Please design the cross member that closes the front and the back of the plinth under a hot wash cabinet. One part must serve both ends.

The plinth is 1,930 long, 1,800 wide and 120 high, and lies on the workshop floor. The side members' 3 mm webs run past your ends, 1,794 apart. Above you, 25 mm square ribs stand along the outer face; at the back, the tank's rear sheet and two more ribs fill 25 to 52 in from it. Three bearers, 60 wide and 30 high, run lengthwise with their tops 117 above the floor, at the middle and 435 to each side. Anchor brackets 36 wide and 48 high are fixed to the outer face, and at the back a pump base 230 wide and 80 high.

Allow 11.4 kN spread along the part. Floors get wet with alkaline detergent. We need 80 a year.

The part has to carry walls on top, hold bearers just below that level and give the anchor brackets and the pump base a flat outer face. A channel lying on its side does all three. It is 120 high with 50 mm flanges, laser-cut and folded from 3 mm S235, then welded into the plinth and painted against the wet floor. At 80 a year a folded blank needs no tooling.

The top flange carries the rear sheet and the ribs, of which the innermost overhang it by 2 mm. Its underside is 117 above the floor, exactly where the bearers' tops lie, so they tuck under it and are welded there. The bottom flange spreads the load on the floor. In the web, 11,400 N / (1,794 × 3 mm²) gives only 2 MPa of compression. Bending counts for far more, because the middle of the rear sheet stands 26 mm in from the outer face, 24.5 mm from the middle of the web. Each millimetre of length carries 11,400 / 1,794 = 6.35 N, so the moment at the web is 156 N·mm. On a section modulus of 3² / 6 = 1.5 mm³ that gives 104 MPa. Together they make 106 MPa, under half of S235's yield strength of 235 MPa.

The length is 1,794, so the side members' webs close the open ends. There are no holes, because everything is welded on, and so the same piece turned round fits the other end.

CAD program (FreeCAD, mm):

```python
"""Plinth end."""

import FreeCAD as App
import Part
from FreeCAD import Vector

HALF = 900
PLINTH_Z = 120
PLINTH_T, PLINTH_FLANGE = 3, 50


def rounded_block(x, z, height, radius):
    """A block along y, with its two long edges at the low x side rounded."""
    length = 2 * (HALF - PLINTH_T)
    block = Part.makeBox(PLINTH_FLANGE, length, height, Vector(x, -length / 2, z))
    edges = [e for e in block.Edges
             if abs(e.CenterOfMass.x - x) < 1e-6 and abs(e.CenterOfMass.y) < 1e-6]
    return block.makeFillet(radius, edges)


outer = rounded_block(0, 0, PLINTH_Z, 2 * PLINTH_T)
inner = rounded_block(PLINTH_T, PLINTH_T, PLINTH_Z - 2 * PLINTH_T, PLINTH_T)
channel = outer.cut(inner)

result = channel
Part.show(result)
```
